Twelve of these carry the wire guard of a 350 mm fan from a plate at its centre.

Datum: the fan's axis and the plate's front face, forward positive.

- Plate: 140 mm across, 1.2 mm steel, with a 34.6 mm hole in the middle.
- Outer hoop: 3.5 mm wire, 391.8 mm inside diameter, its centre 21.75 mm forward. It lies around the spokes' outer ends.
- Seventeen rings of 1.6 mm wire cross behind the spokes, at radii from 75 to 194.5 mm.
- Impeller: hub 90 mm across, 14.8 mm forward; blades from 17 mm forward. Keep 6 mm clear.
- Load: 10 N along the axis at the hoop, on the worst spoke, without lasting bend.
- All joints must suit fast, automatic production: 360,000 spokes a year. Indoor use, wiped with damp cloths.

The spoke is a cantilever from the plate's edge to the hoop, about 125 mm long. With 10 N at its end, 3.5 mm wire sees 1,250 / 4.2 = 297 MPa, so I take S355. A 3 mm wire would reach 470 MPa and stay bent.

One bent wire does everything. It starts 39 mm from the axis and lies flat for 22 mm, which gives a long seat for welding to the plate. Then it domes gently forward on a 1,100 mm radius, so the rings form a shallow dish and the blades keep well over 6 mm of room.

Near the outside it turns forward on a 14 mm radius into a straight leg of 7.5 mm. The hoop lies against the outside of the wire where the leg begins, with 0.3 mm allowed for the wires sinking together in resistance welding. At this number, wire bending and resistance welding are the quick way. Powder coating follows, so that the welds are covered too.

The model, in FreeCAD:

```python
"""Rear spoke.

x runs outward from the spoke's inner end, 39.3 mm from the fan's axis.
y = 0 is the centre of the flat wire, 1.75 mm in front of the plate's front face; forward is -y.
"""

import math

import FreeCAD as App
import Part
from FreeCAD import Vector

REAR_WIRE = 3.5
SPOKE_FLAT, DOME_R, DOME_ANGLE, KNEE_R, SPOKE_LEG = 22, 1100, 6.3, 14, 7.5
wire = REAR_WIRE

a = math.radians(DOME_ANGLE)
flat_end = Vector(SPOKE_FLAT, 0, 0)
dome_mid = flat_end + Vector(math.sin(a / 2), math.cos(a / 2) - 1, 0) * DOME_R
dome_end = flat_end + Vector(math.sin(a), math.cos(a) - 1, 0) * DOME_R

knee_centre = dome_end - Vector(math.sin(a), math.cos(a), 0) * KNEE_R
b = (math.pi / 2 - a) / 2
knee_mid = knee_centre + Vector(math.cos(b), math.sin(b), 0) * KNEE_R
knee_end = knee_centre + Vector(KNEE_R, 0, 0)

path = Part.Wire([
    Part.LineSegment(Vector(0, 0, 0), flat_end).toShape(),
    Part.Arc(flat_end, dome_mid, dome_end).toShape(),
    Part.Arc(dome_end, knee_mid, knee_end).toShape(),
    Part.LineSegment(knee_end, knee_end - Vector(0, SPOKE_LEG, 0)).toShape(),
])

profile = Part.Wire([Part.makeCircle(wire / 2, Vector(0, 0, 0), Vector(1, 0, 0))])
result = path.makePipeShell([profile], True, False)
Part.show(result)
```
